One of two upright side members of a rocking plough frame. Datum: axle centre; y along the machine, z up, in mm.

- Axle housing: 110 barrel, entered as the frame is lowered. Its 200 flange has M12 bolts on a 165 circle at 0, 60, 120 and 180 degrees, and 16 dowels at 30 and 150.
- Two 70 square cross tubes pass through at y ±830, z -102.
- Four channels rest on top at z 60, y -930, -410, 555 and 930.
- A cross bow is welded on at each end, y ±1105: at z -50 on the left member, z -220 on the right.
- Plough mounts at both ends: M20 at (±1060, -40), M10 at (±910, 10) and (±910, -90), and a second M10 pair turned 11 degrees upward about the M20 for travel. Only the left member uses these bolts; the right one has a 20 mm plough beam welded inside each end, also through the M20 hole.
- Load: 3,600 N m about the axle, reversing.
- Outdoors, mud.
- 4 a year, one form for both sides.

This is a flat member with many holes, so I laser-cut it from 10 mm S235, which welds easily.

A notch 114 mm wide, open at the bottom, lets the frame drop over the barrel. Its top lies at z 57, only 3 mm under the level top edge, and the upper flange bolts lie above that edge. The top therefore rises over the axle, to z 150, which leaves 93 mm of plate.

The dowels are 143 mm apart, so each carries 3,600 / 0.143 = 25.2 kN, or 157 MPa on 16 x 10 mm of plate. Their holes get pilots only, and are reamed with the housing once the frame is bolted on.

The bolts alone would need the top no higher than z 110, but the 53 mm of plate then left over the notch would be too weak. When one end takes the whole load, the plate midway between the dowels bends with 25.2 kN x 71.5 mm = 1,800 N m. On 53 mm that is 1,800,000 / 4,680 = 385 MPa, and S235 yields at 235. The 93 mm carries 1,800,000 / 14,400 = 125 MPa, and about 165 MPa at worst, through the upper bolt holes on either side of the middle.

Four windows of 200 x 90 lie at mid-height of the 210 mm web. Bending there is 3,600,000 / 67,700 = 53 MPa. Both ends reach down to z -250, because the right member needs that for its bow and both are cut alike.

The part in CadQuery (millimetres):

```python
"""Cheek."""

import math
import cadquery as cq


def sin(angle):
    return math.sin(math.radians(angle))


def cos(angle):
    return math.cos(math.radians(angle))


def polar(centre, radius, angle):
    return centre[0] + radius * cos(angle), centre[1] + radius * sin(angle)


def bearing_of(a, b):
    return math.degrees(math.atan2(b[1] - a[1], b[0] - a[0]))


def swung(point, centre, angle):
    return polar(centre, math.dist(centre, point), bearing_of(centre, point) + angle)


def bolt_circle(d, count, start=0):
    return [polar((0, 0), d / 2, start + 360 * k / count) for k in range(count)]


CLEAR = {4: 4.5, 5: 5.5, 6: 6.6, 8: 9, 10: 11, 12: 13.5, 16: 17.5, 20: 21, 24: 24.5}
SLIP = 0.3  # a hole for what is welded into it is this much over
TYRE_R = 740
AXLE_Z = TYRE_R
TRUMPET_BARREL = 110
FRAME_BOLTS = bolt_circle(165, 6)[:4]
FRAME_DOWELS = bolt_circle(165, 3, 30)[:2]
FRAME_DOWEL = 16  # as reamed; the laser cuts 14 mm pilots
CHEEK_T = 10
CHEEK_TOP = 800
CHEEK_HUMP = 890  # leaves 93 mm of plate over the notch, which bends between the dowels
CHEEK_BOTTOM = 590
CHEEK_END = 1130
CHEEK_NOSE = 490
CHEEK_WINDOWS, CHEEK_WINDOW = [(y, 695) for y in (-600, -320, 320, 600)], (200, 90)
STRUT_PIVOT, SHEAR_BOLTS = (-1060, 700), [(-910, 750), (-910, 650)]  # M20; two M10, which shear at 14 kN on the track share and let its leg swing back
SHEAR_D = 10  # grade 8.8, threaded to the head
CROSS_TUBE = (70, 70, 4, 8)
CROSS_Y = 830
CROSS_Z = 638
ROAD_SWING = 11


def make_cheek():
    """Both cheeks are cut alike; on the right, the pivots' holes take plug welds into the plough beams.

    Drawn flat: x runs along the machine from the axle, and y is the height above the ground, with the axle at 740.
    """
    half = [(160, CHEEK_HUMP, 30), (240, CHEEK_TOP, 30), (CHEEK_END, CHEEK_TOP, 0), (CHEEK_END, CHEEK_NOSE, 10), (CHEEK_END - 70, CHEEK_NOSE, 20), (CHEEK_END - 170, CHEEK_BOTTOM, 40)]
    corners = [*half, *((-x, y, r) for x, y, r in half[::-1])]
    cheek = cq.Workplane("XY").polyline([(x, y) for x, y, r in corners]).close().extrude(CHEEK_T)
    for x, y, r in corners:
        if r:
            cheek = cheek.edges(cq.selectors.NearestToPointSelector((x, y, CHEEK_T / 2))).fillet(r)

    cross_tubes = (
        cq.Workplane("XY")
        .pushPoints([(-CROSS_Y, CROSS_Z), (CROSS_Y, CROSS_Z)])
        .box(CROSS_TUBE[0] + SLIP, CROSS_TUBE[1] + SLIP, CHEEK_T, centered=(True, True, False))
        .edges("|Z")
        .fillet(CROSS_TUBE[3])
    )
    notch = TRUMPET_BARREL + 4
    cheek = (
        cheek.cut(cross_tubes)
        .pushPoints([(0, AXLE_Z - 100)])
        .slot2D(200 + notch, notch, 90)
        .cutThruAll()
        .pushPoints(CHEEK_WINDOWS)
        .slot2D(*CHEEK_WINDOW)
        .cutThruAll()
        .pushPoints([(y, AXLE_Z + z) for y, z in FRAME_BOLTS])
        .circle(CLEAR[12] / 2)
        .cutThruAll()
        .pushPoints([(y, AXLE_Z + z) for y, z in FRAME_DOWELS])
        .circle(FRAME_DOWEL / 2)
        .cutThruAll()
    )
    for d, places in ((20, [STRUT_PIVOT]), (SHEAR_D, [swung(p, STRUT_PIVOT, angle) for p in SHEAR_BOLTS for angle in (0, ROAD_SWING)])):
        cheek = cheek.pushPoints([(side * y, z) for y, z in places for side in (1, -1)]).circle(CLEAR[d] / 2).cutThruAll()
    return cheek


result = make_cheek()
```
